- Insulates the end of a twelve-tooth stator stack and shapes the end turns wound over it.
- Datum: stack face and axis; angles from the middle of a tooth; mm.
- Teeth 5.4 wide; bore 39.2; slot floors 36 from the axis beside the teeth, 36.9 in mid-slot. Slot liners stand 3 out of the stack.
- Holes of 2.0 in the stack on a 74.8 circle at 30, 90, 150, 210 and 330 degrees.
- Coils of 0.45 wire fill radius 21.9 to 35.6, and build up from 1.9 to 5.6 thick.
- Housing bore: 79 at one end, 81 at the other.
- At the rear end only: two 1 mm terminal pins per tooth at radius 37.5, 5.2 apart, and a circuit board 11.5 above the stack, with 1.7 holes at radius 37.5 at 0, 180 and 270 degrees.
- Winding at up to 155 °C, at which its thermal switches open; later potted.
- One design for both ends: 20,000 a year.

Wire tension and 155 °C call for a stiff, heat-proof plastic, and the shape calls for a mould: PPS-GF40, parted at the face on the stack.

A ring 78.4 across and 1.5 thick clears the smaller housing bore by 0.3 a side. Each tooth gets a saddle as wide as the iron and 4.5 high, so the wire turns above the liners, round edges of 1.5 radius. Cores from below keep the saddle's walls at 1.5.

The inner guide is 8.5 high and stands 2.1 above the coil there. The outer guide is 10 high, and 2.9 thick to take the terminal pins in blind holes 4.4 deep.

Five pegs of 1.7 enter the stack. Their pattern is symmetric about one line, so the same part turned over fits the other end, yet each fits one way only. Small posts lift the board to 11.5, and three pegs place it. At the front end they simply stay unused.

The part in FreeCAD (millimetres):

```python
"""End insulator. The rear one carries the terminal pins and the board. The pegs for stack and board each fit at one angle only."""

import math
import FreeCAD as App
import Part
from FreeCAD import Vector

DRAFT = 1
CORE_DRAFT = 2.5
TEETH = 12
TOOTH_W = 5.4
SLOT_FLOOR = 36
PEG_ANGLES = (30, 90, 150, 210, 330)
PEG_CIRCLE = 74.8
PEG_D = 1.7
PEG_L = 3
LINER_OUT = 3
INSULATOR_D, INSULATOR_T, SADDLE_R, GUIDE_DRAFT = 78.4, 1.5, 1.5, 0.75
INNER_GUIDE, OUTER_GUIDE = (20, 21.8, TOOTH_W, 8.5), (36.05, 38.95, 9, 10)  # from, to, width, height
COIL_FROM = 21.9
COIL_TO = 35.6
TERMINAL_AT = 37.5
TERMINAL_APART = 5.2
TERMINAL_D = 1
TERMINAL_IN = 4.4
BOARD_SEAT, BOARD_PEG_TEETH, BOARD_PEG_D, BOARD_PEG_L = 11.5, (0, 6, 9), 1.5, 4
SADDLE_H = LINER_OUT + SADDLE_R
SLOT_ANGLE = 180 / TEETH
UP, DOWN = Vector(0, 0, 1), Vector(0, 0, -1)


def polar(r, angle):
    return r * math.cos(math.radians(angle)), r * math.sin(math.radians(angle))


def drafted_pin(radius, length, taper, place, direction=UP):
    """A round pin that narrows from its base at place."""
    return Part.makeCone(radius, radius - length * math.tan(math.radians(taper)), length, place, direction)


def drafted_block(centres, radius, height, taper):
    """A block on z = 0 that narrows upward, with equal corner arcs about centres, listed counterclockwise from the lower right."""
    span = 2 * math.pi / len(centres)
    wires = []
    for z, r in ((0, radius), (height, radius - height * math.tan(math.radians(taper)))):
        arcs = []
        for k, (x, y) in enumerate(centres):
            start = k * span - math.pi / 2
            arcs.append(Part.ArcOfCircle(Part.Circle(Vector(x, y, z), UP, r), start, start + span))
        edges = []
        for arc, following in zip(arcs, arcs[1:] + arcs[:1]):
            edges.append(arc.toShape())
            edges.append(Part.LineSegment(arc.EndPoint, following.StartPoint).toShape())
        wires.append(Part.Wire(edges))
    return Part.makeLoft(wires, True, True)


PEG_PLACES = [polar(PEG_CIRCLE / 2, a) for a in PEG_ANGLES]
BOARD_PEGS = [polar(TERMINAL_AT, k * 360 / TEETH) for k in BOARD_PEG_TEETH]
TERMINALS = [(TERMINAL_AT, side * TERMINAL_APART / 2) for side in (-1, 1)]

inner, outer = (sum(guide[:2]) / 2 for guide in (INNER_GUIDE, OUTER_GUIDE))
tooth = Part.makeBox(outer - inner, TOOTH_W, SADDLE_H, Vector(inner, -TOOTH_W / 2, 0))
saddle_edges = [e for e in tooth.Edges if e.CenterOfMass.z > SADDLE_H - 0.01 and e.Length > TOOTH_W + 0.01]
tooth = tooth.makeFillet(SADDLE_R, saddle_edges)
for near, far, width, height in (INNER_GUIDE, OUTER_GUIDE):
    r = 0.7
    y = width / 2 - r
    corners = [(far - r, -y), (far - r, y), (near + r, y), (near + r, -y)]
    tooth = tooth.fuse(drafted_block(corners, r, height, GUIDE_DRAFT))
seat = drafted_pin(BOARD_PEG_D / 2 + 0.5, BOARD_SEAT - OUTER_GUIDE[3], CORE_DRAFT, Vector(TERMINAL_AT, 0, OUTER_GUIDE[3]))
tooth = tooth.fuse(seat).removeSplitter()

# core under the saddle
core_ends = [(COIL_TO - 1, 0), (COIL_FROM + 1, 0)]
core = drafted_block(core_ends, TOOTH_W / 2 - INSULATOR_T, SADDLE_H - INSULATOR_T, CORE_DRAFT)
tooth = tooth.cut(core)
for x, y in TERMINALS:
    tooth = tooth.cut(drafted_pin(TERMINAL_D / 2 + 0.02, TERMINAL_IN, GUIDE_DRAFT, Vector(x, y, OUTER_GUIDE[3]), DOWN))

corner_r = (SLOT_FLOOR + 0.3) / math.cos(math.radians(SLOT_ANGLE))
corners = [Vector(*polar(corner_r, SLOT_ANGLE + k * 360 / TEETH), 0) for k in range(TEETH)]
opening = Part.Face(Part.makePolygon(corners + corners[:1])).extrude(Vector(0, 0, INSULATOR_T))
insulator = Part.makeCylinder(INSULATOR_D / 2, INSULATOR_T).cut(opening)

teeth = [tooth.rotated(Vector(0, 0, 0), UP, k * 360 / TEETH) for k in range(TEETH)]
pegs = [drafted_pin(PEG_D / 2, PEG_L, DRAFT, Vector(x, y, 0), DOWN) for x, y in PEG_PLACES]
board_pegs = [
    Part.makeCone(BOARD_PEG_D / 2, BOARD_PEG_D / 2 - 0.15, BOARD_PEG_L, Vector(x, y, BOARD_SEAT)) for x, y in BOARD_PEGS
]
insulator = insulator.multiFuse(teeth + pegs + board_pegs).removeSplitter()

result = insulator
Part.show(result)
```
